This piece forms the underside of a drone's right wing stub and seats everything that joins wing to fuselage.

Datum: wing chord plane, a fixed station (x forward), and the stub's end face, 213 mm from the centre line.
- Root section: 397 mm chord, leading edge at x = 112, 13 % thick.
- Joiner sleeve: 38 mm, at x = -50, 9 mm up. A lifting plate 3 mm thick sits round it at the end face.
- Upright latch housings: 14 mm, at x = 48 and -209, 13 mm inboard. Wing pins of 8 mm enter them 15 and 2 mm up.
- Connector: 66 x 18 x 30 mm, at x = -125, 9 mm up.
- Cover screws, M4 in inserts: x = 80 and -165, 13 mm inboard; x = -330, 61 mm inboard.
- It meets the fuselage flank, up to 173 mm from the centre line.
- Each pin brings about 550 N up or down.
- Outdoors; 60 a year.

Curved skin outside, and seats for a sleeve, two latches, a connector and three screws inside: no mould would release this in one piece. I print it from nylon powder and paint it. One piece also keeps all the seats true to each other, which the sliding wing relies on.

The end face is a rib 5 mm thick, with a 38.1 mm bore for the sleeve and a recess for the lifting plate. The pins pass through with 0.4 mm to spare all round, so they locate in the latches and not in the plastic.

The pin loads need a path to the fuselage. Behind each latch a 16 mm wide bulkhead runs inboard to a flange shaped to the flank and bonded there. Between the bulkheads the piece is hollow, with a skin of about 1.6 mm that thickens to about 10 mm toward the rear latch, where the fillet under it is solid.

Outside, a fillet up to 50 mm wide and 16 mm deep blends the stub into the fuselage.

The model, in CadQuery:

```python
"""Right root fairing: x forward, y to the left from the centre line (the end face is at y = -213), z up from the chord plane. The pod is the fuselage."""

import math
import cadquery as cq

POD_Z = 370
WING_Z = 467
DECK = WING_Z - POD_Z  # the chord plane above the pod's parting
BOND = 0.1
SKIRT, SKIN_DRAFT = 15, 3  # a formed skin is drawn this far past its rim, with this draft
POD_ROWS = [  # x, half width, height and fullness above the parting, depth and fullness below it
    (-535, 72, 112, 2.8, 24, 2.4),
    (-450, 118, 130, 2.9, 58, 2.8),
    (-370, 150, 139, 3.0, 78, 3.2),
    (-280, 172, 145, 3.2, 80, 3.4),
    (-150, 183, 150, 3.2, 80, 3.4),
    (150, 186, 147, 3.2, 80, 3.4),
    (260, 186, 151, 3.0, 80, 3.4),
    (400, 184, 170, 2.7, 80, 3.2),
    (540, 182, 182, 2.5, 80, 3.0),
    (660, 174, 174, 2.4, 78, 2.8),
    (760, 152, 146, 2.3, 73, 2.5),
    (840, 117, 102, 2.2, 60, 2.3),
    (900, 64, 50, 2.1, 36, 2.1),
    (926, 35, 25, 2.0, 20, 2.0),
]
HUMP_ROWS = [  # the cover over fuselage and stubs: x, half width, height, fullness, lean of its flanks
    (-535, 45, 15, 2.0, 0.20),
    (-450, 93, 34, 2.0, 0.30),
    (-380, 140, 42, 2.0, 0.40),
    (-320, 182, 46, 2.0, 0.48),
    (-270, 208, 49, 2.0, 0.50),
    (-150, 226, 53, 2.1, 0.45),
    (0, 226, 55, 2.2, 0.35),
    (80, 203, 53, 2.3, 0.26),
    (150, 165, 50, 2.4, 0.17),
]
CENTRE_SCREWS = [(80, 200), (-165, 200), (-330, 152)]  # the cover over this piece lifts off, for engine screws, ignition, filter and hoses
FILLET_XS, FILLET = (-436, 144), (60, 17)  # under the cover's rim: ends, width and depth before the fuselage cuts it
FRAME_GAP = 0.1
WING_WALL, WING_THICK, WING_CAMBER = 1.0, 0.13, 0.025
ROOT_Y, ROOT_LE, ROOT_CHORD = 213, 112, 397
ROOT_SECTION = (ROOT_LE, ROOT_CHORD, WING_THICK, WING_CAMBER)
EDGE = 0.8
NOSE_DRAFT = 0.012
SPAR_X, SPAR_Z = -50, 9
SPAR = (38, 35.2)
LATCH_XS = (48, -209)
LATCH_Y = 200
LATCH_D = 14
LATCH_LENGTH = 22
LATCH_DROP = 16
WING_PIN_HOLE = 8.2
PLUG_X, PLUG = -125, (66, 30, 18)
EYE_T = 3.04
EYE_WIDTH = 28
EYE_TOP = 64


def tan(angle):
    return math.tan(math.radians(angle))


def polar(radius, angle):
    return radius * math.cos(math.radians(angle)), radius * math.sin(math.radians(angle))


def spaced(first, last, count):
    return [first + (last - first) * k / (count - 1) for k in range(count)]


def crossing(gap, low, high):
    """Where gap() changes its sign between low and high."""
    for _ in range(32):
        mid = (low + high) / 2
        low, high = (mid, high) if (gap(mid) > 0) == (gap(low) > 0) else (low, mid)
    return low


def blend(rows, x):
    """The sizes at station x, on smooth curves through the rows that never overshoot them."""
    last = len(rows) - 2
    k = min(max(sum(row[0] <= x for row in rows) - 1, 0), last)

    def slope(i, j):
        p, q = ((rows[m + 1][j] - rows[m][j]) / (rows[m + 1][0] - rows[m][0]) for m in (max(i - 1, 0), min(i, last)))
        return 2 * p * q / (p + q) if p * q > 0 else 0

    h = rows[k + 1][0] - rows[k][0]
    t = (x - rows[k][0]) / h
    return [(1 + 2 * t) * (1 - t) ** 2 * rows[k][j] + t * (1 - t) ** 2 * h * slope(k, j)
            + t * t * (3 - 2 * t) * rows[k + 1][j] + t * t * (t - 1) * h * slope(k + 1, j) for j in range(1, len(rows[0]))]


# the pod's upper half, whose flanks lean in from the parting by the draft
BACK = [(x, width, height, full, tan(SKIN_DRAFT) * height / width) for x, width, height, full, *_ in POD_ROWS]


def hull_point(rows, x, angle, inset=0.0):
    """y and height of a half hull at station x, angle degrees round from its left rim, inset under the skin."""
    def on_skin(x, angle):
        width, height, full, lean = blend(rows, x)
        across, up = polar(1, angle)
        reach = (abs(across) ** full + max(up, 0) ** full) ** (-1 / full)
        return width * (1 - lean * reach * up) * reach * across, height * reach * up

    y, z = on_skin(x, angle)
    if not inset:
        return y, z
    (y0, z0), (y1, z1), (y2, z2) = on_skin(x, angle - 0.1), on_skin(x, angle + 0.1), on_skin(x + 0.1, angle)
    run = math.hypot(y1 - y0, z1 - z0)
    out_y, out_z = (z1 - z0) / run, (y0 - y1) / run
    depth = inset * math.hypot(1, ((y2 - y) * out_y + (z2 - z) * out_z) / 0.1)
    return y - depth * out_y, z - depth * out_z


def hull_height(rows, x, y):
    return hull_point(rows, x, crossing(lambda a: hull_point(rows, x, a)[0] - abs(y), 0, 90))[1]


def stations(rows, first, last, count):
    """Stations that lie closer together where the outline is steep."""
    fine = spaced(first, last, 400)
    points = [(x, *(1.5 * size for size in blend(rows, x)[:2])) for x in fine]
    run = [0]
    for p, q in zip(points, points[1:]):
        run.append(run[-1] + math.dist(p, q))
    return [blend(list(zip(run, fine)), s)[0] for s in spaced(0, run[-1], count)]


def hull(rows, inset=0.0, pitch=28):
    """The solid half of a hull above its parting, with a skirt that runs on past it."""
    first, last = rows[0][0], rows[-1][0]
    angles, skirt, wires = [-3.75, *spaced(0, 180, 25), 183.75], SKIRT + inset, []
    for x in stations(rows, first, last, max(round((last - first) / pitch), 8)):
        points = [cq.Vector(x, *hull_point(rows, x, a, inset)) for a in angles]
        foot = points[0].y + skirt * tan(SKIN_DRAFT)
        hem = cq.Wire.makePolygon([points[-1], cq.Vector(x, -foot, -skirt), cq.Vector(x, foot, -skirt), points[0]])
        wires.append(cq.Wire.assembleEdges([cq.Edge.makeSpline(points, parameters=angles), *hem.Edges()]))
    return cq.Solid.makeLoft(wires)


def foil_point(u, side, chord, thick, camber=0.0, inset=0.0):
    """x behind the leading edge (negative) and height of a NACA section, at the root u of the chord fraction."""
    def on_skin(u):
        s = max(u, 0) ** 2
        half = 5 * thick * chord * (0.2969 * u - 0.126 * s - 0.3516 * s**2 + 0.2843 * s**3 - 0.1036 * s**4) + EDGE * s
        line = camber * chord * (1 - ((s - 0.4) / (0.4 if s < 0.4 else 0.6)) ** 2)
        return -chord * (s + NOSE_DRAFT * u) / (1 + NOSE_DRAFT), half + side * line

    (x, z), (x0, z0), (x1, z1) = on_skin(u), on_skin(u - 0.001), on_skin(u + 0.001)
    run = math.hypot(x1 - x0, z1 - z0)
    return x - inset * (z1 - z0) / run, side * (z + inset * (x1 - x0) / run)


def foil_at(section, x, side, inset=0.0):
    """u and height of one side of a section (leading edge, chord, thickness, camber) at station x."""
    u = crossing(lambda u: section[0] + foil_point(u, side, *section[1:], inset)[0] - x, 0, 1.01)
    return u, foil_point(u, side, *section[1:], inset)[1]


def foil(y, section, inset=0.0, rear=None):
    """A whole section (leading edge, chord, thickness, camber) as a wire, cut off square at station rear."""
    le, *shape = section
    upper, lower = ([foil_point(u, side, *shape, inset) for u in spaced(0, 1 if rear is None else foil_at(section, rear, side, inset)[0], 15)[1:]] for side in (1, -1))
    points = [cq.Vector(le + x, y, z) for x, z in [*upper[::-1], (-inset, 0), *lower]]
    return cq.Wire.assembleEdges([
        cq.Edge.makeSpline(points, parameters=[float(k) for k in range(len(points))]),
        cq.Edge.makeLine(points[-1], points[0]),
    ])


def foil_prism(section, first, last, inset=0.0, rear=None):
    prism = cq.Solid.extrudeLinear(foil(first, section, inset, rear), [], cq.Vector(0, last - first, 0))
    return cq.Workplane(obj=prism)


def block(xs, ys, zs):
    """A box between pairs of coordinates."""
    return cq.Workplane("XY", origin=(min(xs), min(ys), min(zs))).box(*(abs(b - a) for a, b in (xs, ys, zs)), centered=False)


def rod(d, start, way, length):
    return cq.Solid.makeCylinder(d / 2, length, cq.Vector(start), cq.Vector(way))


CENTRE_BOSS_GAP = WING_WALL + 0.3


def centre_fixings():
    """Places of the centre wing's left screws, each with the direction out of the skin."""
    def top(x, y):
        return cq.Vector(x, y, foil_at(ROOT_SECTION, x, 1)[1] if x > ROOT_LE - ROOT_CHORD else hull_height(HUMP_ROWS, x, y))

    return [(top(x, y), (top(x + 0.5, y) - top(x - 0.5, y)).cross(top(x, y + 0.5) - top(x, y - 0.5)).normalized()) for x, y in CENTRE_SCREWS]


def latch_top(x):
    return round(foil_at(ROOT_SECTION, x, 1)[1] + 1.5)


def make_left_root_fairing():
    """The underside of a wing stub and its fillet to the pod, with the end rib and the seats of sleeve, latches and socket."""
    section, end, under, inset = ROOT_SECTION, ROOT_Y - BOND / 2, -BOND / 2, WING_WALL + BOND
    to_pod = cq.Location(cq.Vector(0, 0, -DECK))

    def outline(z, inward):
        rim = [cq.Vector(x, blend(HUMP_ROWS, x)[0] - inward, z) for x in spaced(*FILLET_XS, 20)]
        inner = cq.Wire.makePolygon([rim[-1], cq.Vector(rim[-1].x, 20, z), cq.Vector(rim[0].x, 20, z), rim[0]])
        return cq.Wire.assembleEdges([cq.Edge.makeSpline(rim), *inner.Edges()])

    screws = centre_fixings()

    # leaves a floor, a flange that is bonded to the pod, and a bulkhead from each latch to it
    room = (
        foil_prism(section, 120, end - 3, 1.6, -235)
        .cut(hull(BACK, -FRAME_GAP - 2).moved(to_pod))
        .cut(block((ROOT_LE - 22, ROOT_LE), (100, end), (-20, 20)))
    )
    for x in LATCH_XS:
        room = room.cut(block((x - 8, x + 8), (100, end), (-20, 20)))

    seats = block((-250, ROOT_LE), (end - 5, end), (-40, 40))
    for x in LATCH_XS:
        seats = seats.union(block((x - 10, x + 10), (LATCH_Y - 10, end), (-40, 40)))
    for x, y in CENTRE_SCREWS[:-1]:
        seats = seats.union(block((x - 9, x + 6), (y - 6, end), (-40, 40)))
    seats = (
        seats.union(rod(SPAR[0] + 6, (SPAR_X, end - 22, SPAR_Z), (0, 1, 0), 22))
        .intersect(foil_prism(section, 180, end, inset, -260))
    )

    fillet = cq.Solid.makeLoft([outline(under, 0), outline(under - 1.2, 0), outline(-FILLET[1], FILLET[0])], True)
    place, out = screws[-1]
    piece = (
        foil_prism(section, 130, end)
        .intersect(block((-400, 200), (100, 300), (-60, under)))
        .union(fillet)
        .cut(block((-500, 200), (end, 300), (-60, 60)))
        .cut(room)
        .union(rod(11, place - out * CENTRE_BOSS_GAP, out * -1, 13))
        .cut(hull(BACK, -FRAME_GAP).moved(to_pod))
        .union(seats)
    )
    for place, out in screws:
        piece = piece.cut(rod(5, place, out * -1, 12))

    root = cq.Workplane("XZ", origin=(0, ROOT_Y, 0))
    piece = (
        piece.cut(root.pushPoints([(SPAR_X, SPAR_Z)]).circle((SPAR[0] + BOND) / 2).extrude(60))
        .cut(root.pushPoints([(PLUG_X, SPAR_Z)]).rect(PLUG[0] + BOND, PLUG[2] + BOND).extrude(60))
        .cut(root.pushPoints([(x, latch_top(x) - LATCH_DROP) for x in LATCH_XS]).circle(WING_PIN_HOLE / 2 + 0.3).extrude(60))
        .cut(make_eye(root, EYE_T + BOND, BOND))
    )
    for x in LATCH_XS:
        piece = piece.cut(rod(LATCH_D + BOND, (x, LATCH_Y, latch_top(x) - LATCH_LENGTH), (0, 0, 1), 40))
    return piece


def make_eye(plane, thick, grown=0.0):
    ring = plane.pushPoints([(SPAR_X, SPAR_Z)]).circle(SPAR[0] / 2 + 3.5 + grown).extrude(thick)
    return (
        plane.pushPoints([(SPAR_X, (SPAR_Z + EYE_TOP) / 2)])
        .rect(EYE_WIDTH + 2 * grown, EYE_TOP - SPAR_Z)
        .extrude(thick)
        .edges("|Y")
        .fillet(10)
        .union(ring)
    )


result = make_left_root_fairing().mirror("XZ")
```
